A robot's measuring board and its backup battery live in the foot, on the floor plate behind a hatch 270 mm wide and 84 mm high. Dealers change the battery on site, so both must come out together through the hatch. You design what they ride on.

Datum: the first of two M6 studs on the floor plate, nearest the hatch; x runs inward, y along the hatch. The second stud is at y 44.

The board is 100 x 140 mm, with six 3.2 mm holes at x 18 and 108, y -18, 47 and 112, and wants at least 6 mm of air below it. The battery, 27 mm across and 52 mm long, lies along x with its middle at x 153, y 82, in a clamp with one M6 fixing at y 57.5. A cast lug of the foot, for one of the floor plate's screws, reaches in from the hatch's side, 2 to 11 mm above the plate; its round end has a radius of 10 mm about x -2, y 82. The foot is dry inside. 1,500 a year.

The floor plate supports it everywhere, so a flat sheet is enough: 3 mm steel, laser-cut, without a bend. At 172 x 144 mm its main area holds board and battery one behind the other and passes the hatch easily.

A tab reaches 20 mm further toward the hatch and takes the two studs. Their nuts thus lie in front of the board, about 7 mm clear of it, where a hand through the hatch finds them. The holes are 7 mm for M6, so the tray drops on without aiming. The main area's front edge lies at x 11, 3 mm clear of the cast lug. At x 8 it would lie just where the lug ends, which leaves no gap for the 0.5 mm that the holes let the tray shift, nor for the casting's tolerance; at x 11 the casting has 2.5 mm to itself, and still 1.6 mm if the tray sits askew on its two studs, which brings the edge up to 1.4 mm nearer to the lug. The standoffs' centres still lie 7 mm from the edge, as they do at the sides.

Six 5.4 mm holes take self-clinching standoffs, which hold the board 7 mm above the sheet, and a 6 mm hole takes a clinched stud for the battery's clamp. Both sit flush underneath, so the tray lies flat, and neither can drop into the foot.

CAD program (build123d, mm):

```python
"""Board tray.

The origin lies on the robot's vertical first axis, level with the tray's underside; the first stud, the brief's datum, is at (-368, 28).
"""

import math
from build123d import *

def polar(r, angle, about=(0, 0)):
    return about[0] + r * math.cos(math.radians(angle)), about[1] + r * math.sin(math.radians(angle))


def heading(a, b):
    return math.degrees(math.atan2(b[1] - a[1], b[0] - a[0]))


def clip_reach(d):
    return d / 2 + 11  # from a P-clip's eye to its screw


CENTRE = (0, 0)
SHEET = 3
BOARD, BOARD_AT, BOARD_HOLES = (100, 140, 1.6), (-305, 75), [(x, y) for x in (-45, 45) for y in (-65, 0, 65)]
FOOT_CLIP, BATTERY_AT, TRAY_STUDS = (-110, -125), (-215, 110), [(-368, 28), (-368, 72)]
TRUNK_CLIP = 24
BATTERY_CLIP = 27


def point(axis, spot, level):
    u, v = spot
    return Vector({"X": (level, u, v), "Y": (u, level, v), "Z": (u, v, level)}[axis])


def facing(axis, spot, level, way=1):
    return Plane(point(axis, spot, level), x_dir=point(axis, (1, 0), 0), z_dir=point(axis, CENTRE, way))


def belt(circles):
    """The face inside a belt laid anticlockwise round circles (u, v, radius); one of negative radius presses it in."""
    ways = [heading(p, q) - math.degrees(math.acos((p[2] - q[2]) / math.dist(p[:2], q[:2]))) for p, q in zip(circles, circles[1:] + circles[:1])]
    edges = []
    for p, q, on, off in zip(circles, circles[1:] + circles[:1], ways[-1:] + ways, ways):
        wrap = (off - on) % 360 - 360 * (p[2] < 0)
        edges.append(Edge.make_three_point_arc(*(polar(p[2], on + wrap * k / 2, p) for k in range(3))))
        edges.append(Edge.make_line(polar(p[2], off, p), polar(q[2], off, q)))
    return Face(Wire(edges))


def oblong(u0, u1, v0, v1, r):
    return [(u0 + r, v0 + r, r), (u1 - r, v0 + r, r), (u1 - r, v1 - r, r), (u0 + r, v1 - r, r)]


def boss(axis, spots, d, a, b, mode=Mode.ADD):
    add([Solid.make_cylinder(d / 2, abs(b - a), facing(axis, spot, a, b - a)) for spot in spots], mode=mode)


def bore(axis, spots, d, a, b, lead=0):
    """A hole, with a lead-in chamfer at its mouth if it is a seat."""
    boss(axis, spots, d, a, b, Mode.SUBTRACT)
    if lead:
        add([Solid.make_cone(d / 2 + lead, d / 2, lead, facing(axis, spot, a, b - a)) for spot in spots], mode=Mode.SUBTRACT)


BOARD_POSTS = [(BOARD_AT[0] + x, BOARD_AT[1] + y) for x, y in BOARD_HOLES]
CLIP_STUD, BATTERY_STUD = [(x, y - clip_reach(d)) for (x, y), d in ((FOOT_CLIP, TRUNK_CLIP), (BATTERY_AT, BATTERY_CLIP))]

with BuildPart() as tray:
    with BuildSketch():
        add(belt(oblong(-357, BATTERY_AT[0] + 30, BOARD_AT[1] - BOARD[1] / 2 - 2, BOARD_AT[1] + BOARD[1] / 2 + 2, 5)))  # 3 mm clear of the foot's cast lug
        add(belt(oblong(-377, -340, 15, 85, 5)))
    extrude(amount=SHEET)
    bore("Z", TRAY_STUDS, 7, 0, SHEET)
    bore("Z", [BATTERY_STUD], 6, 0, SHEET)
    bore("Z", BOARD_POSTS, 5.4, 0, SHEET)

result = tray.part
```
